- When a robot's tool shaft reaches the bottom of its stroke, a collar on it must land on something that doesn't turn. This piece provides that, over a rotating nut.
- Datum: top of the nut's fixed flange, on the shaft axis, z up.
- Flange: 72 across, six M4 screws on a 64 mm circle, the first at 30°, shared with this piece. A fixed collar on the flange, 56 across, stands 4 high.
- The turning nut, 43.5 across, ends at z = 21. The shaft is 20 across.
- Landing: collar 40 across, on a glued soft ring 36 by 24 by 5 whose top lies at z = 31.
- Force: 720 N from the lift drive at its peak.
- Room: radius 37 up to z = 12, radius 32 above.
- Quantity: 600 a year.

The landing force has to pass round the nut and into its fixed flange. A turned hat in 6061-T6 does that. It is hollowed from the seating face, then turned down outside from the other end.

The soft ring puts the roof's top at z = 26. With a roof 4 mm thick, its underside clears the nut's end by 1 mm. The bore is 45, or 0.75 mm round the nut, and the outside is 54. The 4.5 mm wall has a section of 700 mm², so 720 N presses it with about 1 MPa. The close gap to the nut, not strength, decides the fit.

For that reason the foot is centred: a recess 56 across and 4.5 deep fits over the flange's fixed collar. The foot is 72 across and 8 high, and its six holes take the same screws that hold the flange. A 22 mm hole in the roof lets the shaft through.

The model, in CadQuery:

```python
"""Stop cap. It stands over the screw nut and carries the upper buffer, so that the collar lands on nothing that turns."""

import cadquery as cq

STROKE = 200
Z_OVERRUN = 3
CLEAR = {3: 3.4, 4: 4.5, 5: 5.5, 6: 6.6, 8: 9}
LEAD_IN = 0.5
NUT_PILOT = 56
NUT_FLANGE = 72
NUT_FLANGE_T = 6
NUT_PCD = 64
NUT_SCREWS = 6
SUPPORT_SEAT = 374
SHAFT_HOLE = 22
SUPPORT_T = 8
SHAFT_TIP = 201
SHAFT_L = 435
COLLAR_T = 14
CUSHION_T = 5
STOP_CAP_BASE, STOP_CAP_D, STOP_CAP_BORE, STOP_CAP_ROOF, STOP_CAP_PILOT = 8, 54, 45, 4, 4.5
STOP_CAP_LOW = SUPPORT_SEAT + SUPPORT_T + NUT_FLANGE_T
STOP_CAP_TOP = SHAFT_TIP + SHAFT_L - COLLAR_T - STROKE - Z_OVERRUN - CUSHION_T

STOP_CAP_H = STOP_CAP_TOP - STOP_CAP_LOW
STOP_CAP_PROFILE = [
    (NUT_PILOT / 2, 0),
    (NUT_FLANGE / 2, 0),
    (NUT_FLANGE / 2, STOP_CAP_BASE),
    (STOP_CAP_D / 2, STOP_CAP_BASE),
    (STOP_CAP_D / 2, STOP_CAP_H),
    (SHAFT_HOLE / 2, STOP_CAP_H),
    (SHAFT_HOLE / 2, STOP_CAP_H - STOP_CAP_ROOF),
    (STOP_CAP_BORE / 2, STOP_CAP_H - STOP_CAP_ROOF),
    (STOP_CAP_BORE / 2, STOP_CAP_PILOT),
    (NUT_PILOT / 2, STOP_CAP_PILOT),
]

nut_holes = (
    cq.Workplane("XY")
    .polarArray(NUT_PCD / 2, 30, 360, NUT_SCREWS)
    .circle(CLEAR[4] / 2)
    .extrude(STOP_CAP_BASE)
)

cap = (
    cq.Workplane("XZ")
    .polyline(STOP_CAP_PROFILE)
    .close()
    .revolve(360, (0, 0), (0, 1))
    # both rims of the flange
    .edges(cq.selectors.RadiusNthSelector(-1))
    .chamfer(LEAD_IN)
    # mouth of the nut pilot
    .faces("<Z")
    .edges(cq.selectors.RadiusNthSelector(0))
    .chamfer(LEAD_IN)
    # outer rim of the roof
    .faces(">Z")
    .edges(cq.selectors.RadiusNthSelector(-1))
    .chamfer(LEAD_IN)
    .cut(nut_holes)
)

result = cap
```
